Light accessories of up to 100 g turn by hand on a 3 mm steel pin at the front of a teaching robot, and the pin needs a bearing in the robot's end wall. The wall is 1.5 mm aluminium with a reamed 7 mm hole; a ring of small holes around it must stay open, their nearest edges 7 mm from the hole's centre. The bearing must not work out when students pull on the accessory. It runs dry and indoors, and is fitted at the factory, which needs 2,000 a year.

A pin turning in a 1.5 mm sheet edge would wear both, so the bearing should be longer than the wall and run without oil. Acetal does that, and turning from rod suits a small round part at 2,000 a year without a mould.

The shank is 7.08 mm, a press fit of 0.08 in the reamed hole, with a 0.4 mm chamfer to start it. An 8.5 mm flange, 0.8 thick, stops it from outside. A press fit in so thin a wall won't resist pulling for long, so a groove 5 mm in diameter takes an E-clip behind the wall. It begins 1.6 mm from the flange, 0.1 beyond the sheet, and leaves 0.98 mm of wall round the bore. Flange and clip both stay inside the ring of holes.

With the flange, the 4 mm shank gives the pin 4.8 mm of bearing. A 3.0 mm bore would leave the 3 mm pin no clearance, and pressing closes it slightly, so the bush is turned with a 3.0 mm bore and reamed to 3.05 mm once it is in the wall. That gives the pin 0.05 mm of running clearance.

CAD program (CadQuery, mm):

```python
"""Pivot bush."""

import cadquery as cq

BUSH_D, BUSH_FLANGE_D, BUSH_FLANGE_T, BUSH_L, BUSH_BORE, BUSH_CHAMFER = 7.08, 8.5, 0.8, 4, 3.05, 0.4  # pressed into a reamed hole; the bore, turned to 3.0, is then reamed to 3.05
CLIP_GROOVE_D, CLIP_GROOVE_W, CLIP_GROOVE_Z = 5, 0.75, -2.35  # for an E-clip DIN 6799 5 behind the wall

clip_groove = (
    cq.Workplane("XY", origin=(0, 0, CLIP_GROOVE_Z))
    .circle(BUSH_D)
    .circle(CLIP_GROOVE_D / 2)
    .extrude(CLIP_GROOVE_W)
)

bush = (
    cq.Workplane("XY")
    .circle(BUSH_FLANGE_D / 2)
    .extrude(BUSH_FLANGE_T)
    .union(cq.Workplane("XY").circle(BUSH_D / 2).extrude(-BUSH_L))
    .faces("<Z")
    .edges()
    .chamfer(BUSH_CHAMFER)
    .cut(clip_groove)
    .faces(">Z")
    .workplane(origin=(0, 0, 0))
    .hole(BUSH_BORE)
)

result = bush
```
